Crankcase pulses, up to 150 a second, must drive petrol through a small pump by moving a sheet clamped between two gaskets. The same sheet is to provide the inlet and outlet valves.

From the centre of the 12 mm pump chamber (right, up), the clamped face spans −22.1 to 8.4 mm and −14.4 to 13.9 mm, its upper left corner sloped. M3 screws pass at (−17.7, 4.7), (−17.7, −10.5), (4.5, −10.5) and (4.5, 10); a 3 mm fuel passage at (−16.8, −1); a 2 mm air passage at (−1, −11.5). Valve seats are 2 mm holes at (−10.8, −4) and (−10.8, 6.8), on opposite faces. Each valve has a room 5 mm wide, from 5 mm below its seat's centre to 2.5 mm above. The gaskets' tabs at the right edge start at −4.3 and −0.4 mm; this sheet must show between them. Yearly need: 100,000.

One sheet has to flex at 150 Hz, keep petrol from the air side and spring back as a valve. Nitrile-coated fabric 0.2 mm thick is tight and pliable, while the weave limits stretch. The 12 mm middle stays whole.

Each valve is a tongue left standing in a cut-out. It is 3.4 mm wide, so it overlaps its 2 mm seat by 0.7 mm at each side, and 0.8 mm of clearance keeps it off the surrounding sheet. The root lies 5 mm below the seat's centre. At 14° of opening the tongue stands 1.2 mm off the seat there, and its own stiffness returns it.

The sheet is die-cut in one stroke, tongues included, so the valves need no assembly. Its tab starts 2.5 mm below the chamber's centre, between those of the gaskets, and shows the order of the stack.

CAD program (CadQuery, mm):

```python
"""Pump diaphragm; the centre of the pump chamber lies at (1.5, 17.5)."""

from math import asin, atan2, hypot, tan
import cadquery as cq

AXIS_Z = 16.5  # height of the fuel passage, SCREEN_AT
SCREW_HOLE = 3.2
PUMP_R = 3.9
PUMP_KNEE = -5
PUMP_LEFT, PUMP_SCREWS = -20.6, [(-16.2, 22.2), (-16.2, 7), (6, 7), (6, 27.5)]
PUMP_SHEET_T = 0.2
TAB_OUT = 14.4
TAB_TOP = 29
TAB_BOTTOMS = (13.2, 15, 17.1)
INLET_VALVE = (-9.3, 13.5)
OUTLET_VALVE = (-9.3, 24.3)
FLAP_W = 3.4
FLAP_L = 5
WINDOW_W = 5
SCREEN_AT = (-15.3, AXIS_Z)
SCREEN_WELL = 3
PULSE_AT = (0.5, 6)
PULSE_D = 2


def outline(corners):
    """A sheet from corners (x, y) or (x, y, radius)."""
    sheet = cq.Workplane("XY").polyline([c[:2] for c in corners]).close().extrude(PUMP_SHEET_T)
    for x, y, r in (c for c in corners if len(c) == 3):
        corner = cq.selectors.NearestToPointSelector((x, y, PUMP_SHEET_T / 2))
        sheet = sheet.edges("|Z").edges(corner).fillet(r)
    return sheet


def window(at, width=WINDOW_W):
    """The shape of a valve flap, or of the room that it opens into."""
    x, y = at
    return (
        cq.Workplane("XY")
        .moveTo(x - width / 2, y - FLAP_L)
        .lineTo(x - width / 2, y)
        .threePointArc((x, y + width / 2), (x + width / 2, y))
        .lineTo(x + width / 2, y - FLAP_L)
        .close()
        .extrude(PUMP_SHEET_T)
    )


def pump_outline():
    (left, high), (_, low), (right, _), (_, top) = PUMP_SCREWS
    r, run, rise = left - PUMP_LEFT, PUMP_KNEE - left, top + PUMP_R - high
    slope = atan2(rise, run) - asin(r / hypot(run, rise))
    return outline([(PUMP_LEFT, low - PUMP_R, PUMP_R), (right + PUMP_R, low - PUMP_R, PUMP_R), (right + PUMP_R, top + PUMP_R, PUMP_R),
                    (PUMP_KNEE, top + PUMP_R, 3), (PUMP_LEFT, top + PUMP_R - (run + r) * tan(slope), r)])


def pump_sheet(tab_bottom):
    """What the three pump sheets share; their staggered tabs show the order."""
    tab = outline([(8, tab_bottom), (TAB_OUT, tab_bottom, 4.3), (TAB_OUT, TAB_TOP, 3), (8, TAB_TOP)])
    holes = (
        cq.Workplane("XY")
        .pushPoints(PUMP_SCREWS).circle(SCREW_HOLE / 2)
        .extrude(PUMP_SHEET_T)
        .pushPoints([SCREEN_AT]).circle(SCREEN_WELL / 2)
        .extrude(PUMP_SHEET_T)
        .pushPoints([PULSE_AT]).circle(PULSE_D / 2)
        .extrude(PUMP_SHEET_T)
    )
    return pump_outline().union(tab).cut(holes)


diaphragm = pump_sheet(TAB_BOTTOMS[1])
for valve in (INLET_VALVE, OUTLET_VALVE):
    diaphragm = diaphragm.cut(window(valve).cut(window(valve, FLAP_W)))

result = diaphragm
```
